Lower half of a rack-mounted battery case that is 438 wide, 590 deep and 132.5 high when closed. x runs from its centre, y from its rear, z from its underside.

Twenty 2.5 kg batteries stand in four channels, 25 high, that cross the floor between the rack's support rails. The channels have holes for M4 at x ±209, y 55/96/126/253/283/410/440/567. Two plug brackets need M3 threads at x −30.6 and 33.4, y 91.2, z 10.

End panels lie inside the ends, tapped M4 at the rear (x −204/−59/204, z 7; x 212, z 61.75) and M3 in front (x −122/0/122, z 7). Side members at x ±216.8 are tapped at z 46.25: M3 at y 40/195/350/505, M4 for rack ears at y 540/570, there on pads that stand out to x ±217.8, against the wall. The lid's sides end at z 67 (+x) and 66 (−x).

Dry rooms, 40 °C. We cannot weld. 4,000 a year.

The floor holds 20 × 2.5 × 9.81 = 490 N of batteries, and the corners must close without a weld. So this is one tray of 1.2 mm DC01 steel, punched, folded and powder coated. At 4,000 a year, dies for so many holes would not pay.

The sides are 66.5 high at +x and 65.5 at −x, which leaves a 0.5 seam under the lid. At both ends, floor and sides turn in as mitred rims 7 wide, and the end panels behind them close the corners. Round lugs on the rims take the panels' screws.

The M3 side holes lie in dimples 1 deep. Their backs reach the side members, which stand 1 off the wall, and flat screw heads stay within the 438 width.

The floor itself is plain, because the channels stiffen it. It has sixteen 4 mm holes for their studs and two of 4.2 for the brackets' standoffs.

CAD program (build123d, mm):

```python
"""Pack base."""

from collections import namedtuple
from build123d import *

def grid(xs, ys):
    return tuple((x, y) for x in xs for y in ys)


WIDTH = 438
DEPTH = 615  # with the bezel
BEZEL_DEPTH = 25
CASE_DEPTH = DEPTH - BEZEL_DEPTH
Case = namedtuple("Case", "h t rim inset tall lugs row rack slots")
MODULE = Case(86.5, 1.0, 4, 6.25, 45, (-195.5, -76.5, 25.5, 154.5), 14, 76.2, 10)  # IEC 60297 bay of 2U
PACK = Case(132.5, 1.2, 7, 7, 66.5, (-204, -59, 204), 20, 120.65, 16)  # IEC 60297 bay of 3U
SEAM = 0.5  # between base and lid
MITRE_GAP = 0.3
LUG_R, LUG_BLEND = 4.75, 1.5
FRONT_LUGS = grid((-122, 0, 122), (7,))
SIDE_SCREWS = (40, 195, 350, 505)  # along y
EAR_SCREWS = (540, 570)  # along y
DIMPLE_D, DIMPLE_H = 7, 1  # the side screws' heads lie in dimples, on whose backs the side members bear
CLEAR = {2: 2.4, 2.5: 2.9, 3: 3.4, 4: 4.5, 5: 5.5}  # clearance holes
STANDOFF_D = 4.2
MODULE_COVER_AT = (187.5, 43.5)
MODULE_PORT_AT = (186, MODULE_COVER_AT[1])
PACK_PORT_Z = 45.5
PACK_COVERS = grid((-32, 32), (PACK_PORT_Z,))
PACK_PORTS = [(x + 1.4, z) for x, z in PACK_COVERS]
PORT_FOOT_SCREW = 90
BLOCK_W = 65
BLOCK_L = 151
ROWS = (189.5, 346.5, 503.5)
CROSS_Y = 75.5
TRAY_STUD_X = 209
TRAY_STUD_INSET = 12
DOWN = (Align.CENTER, Align.CENTER, Align.MAX)


def across(pitch, at=(0, 0)):
    return [(at[0] - pitch / 2, at[1]), (at[0] + pitch / 2, at[1])]


def shifted(spots, at):
    return [(x + at[0], y + at[1]) for x, y in spots]


def spaced(count, pitch):
    return [(k - (count - 1) / 2) * pitch for k in range(count)]


def folded(path, t):
    """Section of sheet folded square at an inside radius of t; the metal lies to the left of the path."""
    points = [Vector(p) for p in path]
    lefts = [(b - a).normalized().rotate(Axis.Z, 90) * t for a, b in zip(points, points[1:])]
    back = [p + a + b for p, a, b in zip(points[1:], lefts, lefts[1:])]
    with BuildSketch() as section:
        Polygon(*points, points[-1] + lefts[-1], *back[::-1], points[0] + lefts[0], align=None)
        for p, q, a, b in zip(points[1:], back, lefts, lefts[1:]):
            inner, outer = (q, p) if a.cross(b).Z > 0 else (p, q)
            fillet(section.vertices().sort_by_distance(inner)[0], t)
            fillet(section.vertices().sort_by_distance(outer)[0], 2 * t)
    return section.sketch


def holes(spots, d, depth=None, face=Plane.XY):
    with Locations(face), Locations(*spots):
        Hole(d / 2, depth)


def dimples(spots, d, hole, t, face):
    """Flat-bottomed and pierced, with walls at 45 degrees."""
    for level, mode in ((-t, Mode.ADD), (0, Mode.SUBTRACT)):
        with Locations(face.offset(level)), Locations(*spots):
            Cone(d / 2, d / 2 + DIMPLE_H, DIMPLE_H, align=DOWN, mode=mode)
    holes(spots, hole, t + DIMPLE_H, face)


def side_lug(case):
    """The lug at the top of a tray's taller side."""
    return WIDTH / 2 - case.inset, case.tall - LUG_R


def base_lugs(case):
    return [(x, case.inset) for x in case.lugs] + ([side_lug(case)] if case is PACK else [])


def port_feet(case, ports):
    return [(x, case.t + PORT_FOOT_SCREW) for x, _ in ports]


def tray_studs(block):
    return grid((-TRAY_STUD_X, TRAY_STUD_X), spaced(2, block - 2 * TRAY_STUD_INSET))


PORT_FEET = {PACK: port_feet(PACK, PACK_PORTS), MODULE: port_feet(MODULE, [MODULE_PORT_AT])}
TRAY_SPOTS = [spot for y in ROWS for spot in shifted(tray_studs(BLOCK_L), (0, y))] + shifted(tray_studs(BLOCK_W), (0, CROSS_Y))


def shell(case, rear_lugs):
    """A tray with its taller side at +x and a mitred rim, with screw lugs, turned in at each end."""
    t, bend, half = case.t, 2 * case.t, WIDTH / 2
    sides = {1: case.tall, -1: case.h - case.tall - SEAM}
    corner, mitre = bend + MITRE_GAP, case.rim + MITRE_GAP
    root = Plane.XZ.offset(-bend)
    with BuildPart() as tray:
        with BuildSketch(root):
            add(folded([(-half, sides[-1]), (-half, 0), (half, 0), (half, sides[1])], t))
        extrude(amount=bend - CASE_DEPTH / 2)
        with Locations(*across(WIDTH, (0, bend))):  # corner reliefs
            Box(2 * corner, 2 * t, 2 * corner, mode=Mode.SUBTRACT)
        with BuildSketch(root):
            Rectangle(WIDTH - 2 * corner, t, align=(Align.CENTER, Align.MIN))
        revolve(axis=Axis((0, bend, bend), (-1, 0, 0)), revolution_arc=90)
        for way, top in sides.items():
            with BuildSketch(root), Locations((way * (half - t / 2), corner)):
                Rectangle(t, top - corner, align=(Align.CENTER, Align.MIN))
            revolve(axis=Axis((way * (half - bend), bend, 0), (0, 0, -way)), revolution_arc=90)
        mirror(about=Plane.XZ.offset(-CASE_DEPTH / 2))
        for y, lugs in ((t, rear_lugs), (CASE_DEPTH, FRONT_LUGS)):
            with BuildSketch(Plane.XZ.offset(-y)) as rim:
                Polygon((corner - half, bend), (half - corner, bend), (half - mitre, case.rim), (mitre - half, case.rim), align=None)
                for way, top in sides.items():
                    edge, lip = way * (half - bend), way * (half - case.rim)
                    Polygon(*[(edge, corner), (edge, top), (lip, top), (lip, mitre)][::way], align=None)
                for x, z in lugs:
                    on_side = z > 2 * case.inset
                    with Locations((half, z) if on_side else (x, 0)):
                        SlotCenterToCenter(2 * (half - x if on_side else z), 2 * LUG_R, rotation=0 if on_side else 90)
                    roots = [(half - case.rim, z - LUG_R)] if on_side else across(2 * LUG_R, (x, case.rim))
                    fillet([rim.vertices().sort_by_distance(spot)[0] for spot in roots], LUG_BLEND)
                with Locations((0, case.h / 2)):
                    Rectangle(WIDTH - 2 * bend, case.h - 2 * bend, mode=Mode.INTERSECT)
            extrude(amount=t)
        holes(rear_lugs, CLEAR[4], t, Plane.XZ)
        holes(FRONT_LUGS, CLEAR[3], t, Plane.XZ.offset(t - CASE_DEPTH))
        for way in sides:
            wall = Plane((way * half, 0, case.h / 2 - case.row), (0, 1, 0), (way, 0, 0))
            dimples([(y, 0) for y in SIDE_SCREWS], DIMPLE_D, CLEAR[3], t, wall)
            holes([(y, 0) for y in EAR_SCREWS], CLEAR[4], t, wall)
    return tray.part


with BuildPart() as base:
    add(shell(PACK, base_lugs(PACK)))
    holes(TRAY_SPOTS, 4, PACK.t)
    holes(PORT_FEET[PACK], STANDOFF_D, PACK.t)

result = base.part
```
